- Backs up the thin side rail of a belt conveyor where the bearing of its driven roller is bolted on.
- Datum: the roller's axis, on the outer face of the rail's 4 mm web.
- Bearing unit: two M12 × 30 bolts at ±49.5 along the rail. Its flange is 14 thick, with 2.5 mm washers.
- The roller's shaft, 25 in diameter, passes through.
- The rail ends 65 behind the axis. Between its flanges there is 94 of flat height.
- Load: up to 1.75 kN along the rail, from the belt's pull.
- Damp surroundings.
- Four to a machine, 480 a year.

A 4 mm web holds little more than two turns of M12, so the pad brings the thread. After washer and flange a bolt has 30 − 16.5 = 13.5 mm left. At 12 thick, the pad gives it 6.9 turns, and no nut is needed behind the rail, next to the belt.

It is 130 long, 65 each way from the axis, and so ends flush with the rail. Its height of 70 leaves 12 mm of flat web above and below for the weld, which passes the belt's pull into the rail over the whole length. The middle hole of 38 leaves 6.5 mm round the shaft.

S235 suits the weld to the rail. The blank is laser-cut, and its two M12 holes are tapped in a jig to the bearing's spacing.

The model, in CadQuery:

```python
"""Bearing pad."""

import cadquery as cq

DECK_REAR = 820
TAIL_Y = 755
BEARING_PAD_T = 12
FLANGE_UNIT_BOLTS = 99
BOTH = (-1, 1)

result = (
    cq.Workplane("XY")
    .rect(2 * (DECK_REAR - TAIL_Y), 70)
    .extrude(BEARING_PAD_T)
    .edges("|Z")
    .fillet(5)
    .cut(cq.Workplane("XY").circle(38 / 2).extrude(BEARING_PAD_T))
    .cut(
        cq.Workplane("XY")
        .pushPoints([(k * FLANGE_UNIT_BOLTS / 2, 0) for k in BOTH])
        .circle(12 / 2)
        .extrude(BEARING_PAD_T)
    )
)
```
